We need the cross members under the rinse basin of a wafer cleaning bench. The basin is a flat 10 mm plastic floor carrying two water tanks. It lies on a welded stainless frame of 38.1 mm square tube.

Each member spans between two parallel side rails whose facing sides are 470.35 mm apart. Its top must be level with theirs. Measured back from the bench's front face, the members' centrelines lie at 120 and 640 mm. A valve flange 172 mm across hangs under the basin, centred 242 mm back; keep clear of it.

Take 400 N at mid-span for one member, and keep sag below 0.5 mm so the basin's welds aren't strained. The space is damp, with traces of dilute ammonia and hydrogen peroxide. Both ends will be closed by the joints to the side rails. Two per bench, 40 a year.

The member has to match the side rails in height, so I cut it from the same 38.1 mm square tube, 1.5 mm wall. 304 stainless stands the damp and welds to the frame.

The load gives 400 × 470/4 = 47,000 N mm. With a section modulus of about 2,470 mm³ the stress is 19 MPa. The sag is about 0.09 mm, well inside the limit, so a heavier wall would only add mass.

Sawn square to 470.35 mm, the tube fits between the rails with no end preparation. Welding closes both ends, so a 3.8 mm hole in the bottom wall, 150 mm from an end, lets the hot air out and can't collect water. There are no other holes: the basin just lies on top.

The model, in CadQuery:

```python
"""Basin rail, drawn upright: its length runs along z about its middle. In the bench it lies level, with the +x wall and its vent hole facing down."""

import cadquery as cq

WALL = 10  # polypropylene sheet
HALF = 600
INSIDE = HALF - WALL
TUBE, TUBE_WALL, TUBE_R = 38.1, 1.5, 3
POST_X = (-INSIDE + TUBE / 2, 62.5, INSIDE - TUBE / 2)
TAPPING_PILOT = 3.8

length = POST_X[2] - POST_X[1] - TUBE

bore = (
    cq.Workplane("XY")
    .box(TUBE - 2 * TUBE_WALL, TUBE - 2 * TUBE_WALL, length)
    .edges("|Z")
    .fillet(TUBE_R - TUBE_WALL)
)
pilot = (
    cq.Workplane("YZ", origin=(TUBE / 2, 0, length / 2 - 150))
    .circle(TAPPING_PILOT / 2)
    .extrude(-2 * TUBE_WALL)
)
tube = (
    cq.Workplane("XY")
    .box(TUBE, TUBE, length)
    .edges("|Z")
    .fillet(TUBE_R)
    .cut(bore)
    .cut(pilot)
)

result = tube
```
